- A hinged cover over the dust bag of a floor robot, opened by hand each day.
- Datum: floor midway between the drive wheels; x forward, z up.
- Its rim falls 28 degrees forward from x −111, z 420, about 1.5 mm clear of the top of the side walls. From x 266 forward the walls are 9 mm or more lower, as the cover swings down there. Closed, it rests on the hinge and, by a magnet, on a steel post of 10 mm whose top is at x −76, y 0, z 474. The walls stand about 184 mm from the centre line at x −111 and 262 mm at x 183.
- Behind it, a fixed deck rises to z 492 and a round beacon base of 170 mm stands at x −179.
- Hinge axis: x 266, z 215, on a fixed nose hood 100 mm wide that reaches back to x 240. Swing 70 degrees.
- Under it: a lid 220 × 330 mm centred at x 34, top at z 322, with two knobs up to z 332 at 156 mm either side.
- Two hinge lugs, the magnet's pad and the cord's eye are separate pieces, bonded inside the cover on a jig.
- A cord ends the swing. Load: own weight and a hand.
- 200 a year.

This is a large, thin cover with a curved crown, needed 200 times a year, which suits vacuum forming over a one-sided tool. I form it from 3 mm ABS.

It is formed standing on its rim, square to the 28 degree line of the side walls. Sloping facets rise from the rim to the crown, so the sheet leaves the tool without undercuts. The shoulder between facet and crown has a 14 mm outside radius, which spares the sheet a sharp edge to thin over.

A router then trims the outline in one setting. A round bay of 90 mm radius, cut square to the rim, leaves about 4 mm in front of the beacon base, and 3 mm where the bay meets the rear edge. A notch 102.4 mm wide clears the nose hood by 1.2 mm a side. The seam to the deck is about 2 mm. A finger hold of 16 mm radius is cut in the rear edge, left of the middle, far from the hinge, where lifting is lightest.

The part in FreeCAD (millimetres):

```python
"""Bonnet."""

import math

import FreeCAD as App
import Part
from FreeCAD import Vector

WALL = 3                            # formed and hot-bent ABS
SEAM = 1.2
DRAFT = 3
BELT_Z = 103                        # height at which BODY_PLAN, the plan of the side walls, is drawn
FLANK_R = 630
BODY_PLAN = (183, 186, 84, 290, -212, 103)
DECK_Z = 492
ROOF_SEAM = (-111, 420)             # x, z where deck, bonnet and side shell meet
BONNET_SLOPE = 28
FACET_RISE, FACET_TAPER, FACET_REACH = 105, 0.42, 0.84
SHOULDER_R = 14
BONNET_TOP = [(-190, 492, 0), (-140, 492, 0), (-95, 491, 3), (-30, 471, 18), (30, 433, 28), (128, 357, 30), (189, 303, 28), (250, 248, 22), (330, 176, 18)]
CROWN_Y = 300
HOOD_HALF = 50
NOSE_Z = 188                        # the shelf that carries the nose hood
HOOD_SIDE = [(240, NOSE_Z, 0), (290, NOSE_Z, 0), (277, 239, 20), (254, 252, 30), (240, 255, 0)]
BEACON_X = -179
BEACON_R = 85
LEAN = math.tan(math.radians(DRAFT))


def rounded(corners):
    """A polygon of (x, y) or (x, y, radius) corners."""
    bends = []
    for before, corner, after in zip(corners[-1:] + corners, corners, corners[1:] + corners[:1]):
        at = Vector(corner[0], corner[1], 0)
        radius = corner[2] if len(corner) > 2 else 0
        a = (Vector(before[0], before[1], 0) - at).normalize()
        b = (Vector(after[0], after[1], 0) - at).normalize()
        half = a.getAngle(b) / 2
        setback = radius / math.tan(half)
        middle = at + (a + b).normalize() * (radius / math.sin(half) - radius)
        bends.append((at + a * setback, middle, at + b * setback, radius))
    edges = []
    for (start, middle, end, radius), following in zip(bends, bends[1:] + bends[:1]):
        if radius:
            edges.append(Part.Arc(start, middle, end).toShape())
        edges.append(Part.makeLine(end, following[0]))
    return Part.Face(Part.Wire(edges))


def disc(d, x=0, y=0):
    """A round face whose outline starts on the -x side."""
    circle = Part.makeCircle(d / 2, Vector(x, y, 0))
    circle.rotate(Vector(x, y, 0), Vector(0, 0, 1), 180)
    return Part.Face(Part.Wire([circle]))


def spline(points, knots):
    curve = Part.BSplineCurve()
    curve.interpolate(Points=points, Parameters=knots)
    return curve.toShape()


def arcs_of(sizes):
    """Centres and radii of a plan's six arcs, from the tail round by the right side."""
    tip_x, tip_y, tip_r, nose_x, tail_x, tail_r = sizes
    tail, tip = Vector(tail_x, 0, 0), Vector(tip_x, -tip_y, 0)
    span, way = (tip - tail).Length, (tip - tail).normalize()
    along = ((FLANK_R - tail_r) ** 2 - (FLANK_R - tip_r) ** 2 + span ** 2) / (2 * span)
    flank = tail + way * along + Vector(-way.y, way.x, 0) * math.sqrt((FLANK_R - tail_r) ** 2 - along ** 2)
    nose_r = ((nose_x - tip_x) ** 2 + tip_y ** 2 - tip_r ** 2) / (2 * (nose_x - tip_x - tip_r))
    return [(tail, tail_r), (flank, FLANK_R), (tip, tip_r), (Vector(nose_x - nose_r, 0, 0), nose_r), (Vector(tip_x, tip_y, 0), tip_r), (Vector(flank.x, -flank.y, 0), FLANK_R)]


def plan(sizes):
    """The edges of a triangle with bulging sides and round tips."""
    arcs = arcs_of(sizes)
    joints = [(a - b if ra < rb else b - a).normalize() for (a, ra), (b, rb) in zip(arcs[-1:] + arcs, arcs)]
    return [Part.Arc(*[centre + way * radius for way in (u, (u + v).normalize(), v)]).toShape()
            for (centre, radius), u, v in zip(arcs, joints, joints[1:] + joints[:1])]


FLANK_FACING = -114                 # the way in which the middle of the right flank looks
FLANK_AXIS = (App.Placement(arcs_of(BODY_PLAN)[1][0] + Vector(0, 0, BELT_Z), App.Rotation(Vector(0, 0, 1), FLANK_FACING))
              * App.Placement(Vector(FLANK_R, 0, 0), App.Rotation(Vector(0, 1, 0), -DRAFT))
              * App.Placement(Vector(-FLANK_R, 0, 0), App.Rotation()))
BONNET_PLANE = App.Placement(Vector(ROOF_SEAM[0], 0, ROOF_SEAM[1]), App.Rotation(Vector(0, 1, 0), BONNET_SLOPE))
BONNET_X = BONNET_PLANE.Rotation.multVec(Vector(1, 0, 0))
BONNET_Z = BONNET_PLANE.Rotation.multVec(Vector(0, 0, 1))


def on_flank(x, z):
    """The y of the right flank at x and z."""
    to_local = FLANK_AXIS.inverse()
    start = to_local.multVec(Vector(x, 0, z))
    way = to_local.Rotation.multVec(Vector(0, 1, 0))
    a = way.x ** 2 + way.y ** 2
    b = start.x * way.x + start.y * way.y
    c = start.x ** 2 + start.y ** 2 - FLANK_R ** 2
    return (-b - math.sqrt(b ** 2 - a * c)) / a


def rim_points(first_x, last_x):
    """The right half of the line in which the side walls meet the bonnet's plane."""
    height = lambda x: ROOF_SEAM[1] + (x - ROOF_SEAM[0]) * BONNET_X.z / BONNET_X.x
    points = []
    for edge in plan(BODY_PLAN)[1:4]:   # right flank, right tip and nose
        count = 4 if edge.Curve.Radius < 200 else 10
        for k in range(count):
            at = edge.valueAt(edge.FirstParameter + (edge.LastParameter - edge.FirstParameter) * (k + 0.5) / count)
            inward = (edge.Curve.Center - at).normalize()
            p = at
            for _ in range(4):
                p = at + inward * ((height(p.x) - BELT_Z) * LEAN)
            if p.y < 0 and first_x < p.x < last_x:
                points.append(Vector(p.x, p.y, height(p.x)))
    return sorted(points, key=lambda p: math.atan2(p.y, p.x))


def facet_body(rim, reach, inset):
    """A ruled body from the rim up to a smaller copy of it; with inset, the same body inside a wall."""
    upward = lambda p: Vector((ROOF_SEAM[0] - p.x) * (1 - reach), -p.y * (1 - FACET_TAPER), FACET_RISE + (ROOF_SEAM[0] - p.x) * (1 - reach) * BONNET_X.z / BONNET_X.x)
    line = rim + [Vector(p.x, -p.y, p.z) for p in rim[::-1]]
    knots = [0.0]
    for a, b in zip(line, line[1:]):
        knots.append(knots[-1] + (b - a).Length)
    rings = []
    for share in (-0.1, 1):
        points = [p + upward(p) * share for p in line]
        curve = spline(points, knots)
        moved = []
        for p, q, knot in zip(line, points, knots):
            along = curve.tangentAt(knot)
            normal, across = along.cross(upward(p)).normalize(), along.cross(BONNET_Z).normalize()
            moved.append(q - across * (inset / normal.dot(across)))
        rings.append(Part.Wire([spline(moved, knots), Part.makeLine(moved[-1], moved[0])]))
    return Part.makeLoft(rings, True, True)


def crown_body(inset):
    """All that lies under the bonnet's top."""
    rings = []
    for y in (-CROWN_Y, 0, CROWN_Y):
        points = [Vector(x, y, z - drop * abs(y) / CROWN_Y) for x, z, drop in BONNET_TOP]
        knots = [float(x) for x, _, _ in BONNET_TOP]
        curve = spline(points, knots)
        moved = [p + curve.tangentAt(knot).cross(Vector(0, -1, 0)) * inset for p, knot in zip(points, knots)]
        feet = [Vector(p.x, y, 100) for p in (moved[-1], moved[0])]
        rings.append(Part.Wire([spline(moved, knots)] + [Part.makeLine(a, b) for a, b in zip([moved[-1], *feet], [*feet, moved[0]])]))
    return Part.makeLoft(rings, True, False, False, 8)


def shouldered(body, radius):
    """Rounds the edges between the facet and the top."""
    above = Part.Vertex(ROOF_SEAM[0], 0, 700)
    top = min(body.Faces, key=lambda f: f.distToShape(above)[0])
    return body.makeFillet(radius, [e for e in top.Edges if e.Length > 100 and e.BoundBox.XLength > 100])


def bonnet_body(inset):
    facet = facet_body(rim_points(-185, 400), FACET_REACH, inset)
    return shouldered(facet.common(crown_body(inset)).Solids[0], SHOULDER_R - inset)


def seam_line(gap):
    """The upright seam between deck and bonnet, seen square to the bonnet's plane, from right to left."""
    rim_y = -on_flank(*ROOF_SEAM)
    rise = DECK_Z - ROOF_SEAM[1]
    shoulder_y = rim_y * (1 - (1 - FACET_TAPER) * rise / FACET_RISE)
    back = rise * BONNET_X.z
    half = [(gap - back * 0.4, rim_y + 0.4 * (rim_y - shoulder_y)), (gap + back, shoulder_y, 20)]
    return [(u, -y, *r) for u, y, *r in half] + half[::-1]


def bonnet_outline(height):
    """As the router sees it: the seam, a bay for the beacon, a finger hold and a notch for the nose hood."""
    seam = seam_line(SEAM + 0.8)
    outline = rounded([*seam, (seam[-1][0], 300), (520, 300), (520, -300), (seam[0][0], -300)])
    u = lambda x, z: BONNET_PLANE.inverse().multVec(Vector(x, 0, z)).x
    bay_r = BEACON_R + 5
    bay = disc(2 * bay_r, u(BEACON_X + bay_r, DECK_Z) - bay_r)
    notch_u, half = u(*HOOD_SIDE[-1][:2]) - 3, HOOD_HALF + SEAM
    notch = rounded([(notch_u, -half, 6), (600, -half), (600, half), (notch_u, half, 6)])
    finger_hold = disc(32, seam[1][0], 88)
    up = Vector(0, 0, height)
    solid = outline.extrude(up)
    for opening in (bay, notch, finger_hold):
        solid = solid.cut(opening.extrude(up))
    return solid.Solids[0]


def make_bonnet():
    """It stands on its rim, as on the forming tool. The origin is the point x -111, y 0, z 420 of the robot; x runs forward and 28 degrees down, along the rim."""
    to_rim = BONNET_PLANE.inverse().toMatrix()
    bonnet = bonnet_body(0).transformed(to_rim)
    bonnet = bonnet.common(bonnet_outline(150))
    return bonnet.cut(bonnet_body(WALL).transformed(to_rim))


result = make_bonnet()
Part.show(result)
```
